One of two upright walls that carry the deck of a 20-tonne welding turntable: it stands on the base plate, holds the deck's underside 542 mm higher, and takes 102 kN straight down. Measured from the middle of its foot, two 15.9 mm ribs are welded to its inner face at 155 mm either side; an insulated current stud passes through at height 364, in two bushes with necks 29.7 mm across and 7 mm long that enter from both faces; and a grease fitting and a nipple, both M10 x 1 with threads 7 and 5.5 mm long, meet at height 512. The deck above reaches 380 mm to one side and 330 mm to the other, the wall must offer two lifting points for the 330 kg welded frame, and 60 are needed a year.

This is a flat wall in compression, so it is one laser-cut plate of S355, 630 x 542 x 15.88 mm, welded in and then stress-relieved and painted with the frame. Across the two lifting holes the load gives 102,000 / (566 x 15.88) = 11 MPa, so strength doesn't set the thickness. The fittings do: the two bush necks take 14 mm between them, and the two grease threads 12.5 mm. Both pairs fit in 15.88 mm without touching.

The length of 630 mm stays under the deck at both ends. The stud's hole is 30 mm, which leaves the necks 0.3 mm of play. The grease port is a through hole, tapped M10 x 1 from face to face.

Two 32 mm holes, 540 mm apart and 60 mm below the top edge, take shackles. They leave 29 mm of plate to the side edges and 44 mm above, and the laser cuts them with the outline.

The model, in OpenSCAD:

```openscad
// Rear side plate, lying flat: the origin is the middle of its foot, y runs up the wall, and z = 0 is its outer face.
// SHACKLE_Z, STUD_Z and NIPPLE_Z are heights above the base plate's underside, PLATE_T below the foot.

$fn = 96;

PLATE_T = 15.88;
SIDE_L = 630;
SIDE_H = 542;
SHACKLE_D = 32;
SHACKLE_PITCH = 540;
SHACKLE_Z = 498;
STUD_Z = 380;
BUSH_NECK = 30;
NIPPLE_Z = 528;

module side_plate() {
    linear_extrude(PLATE_T)
        difference() {
            translate([-SIDE_L / 2, 0])
                square([SIDE_L, SIDE_H]);
            // to lift the plate and the welded frame, and to lash the machine
            for (x = [-SHACKLE_PITCH / 2, SHACKLE_PITCH / 2])
                translate([x, SHACKLE_Z - PLATE_T])
                    circle(d = SHACKLE_D);
        }
}

eps = 0.1;

difference() {
    side_plate();
    // for the return stud's bushes
    translate([0, STUD_Z - PLATE_T, -eps])
        cylinder(h = PLATE_T + 2 * eps, d = BUSH_NECK);
    // M10 x 1 grease port
    translate([0, NIPPLE_Z - PLATE_T, -eps])
        cylinder(h = PLATE_T + 2 * eps, r = 5);
}
```
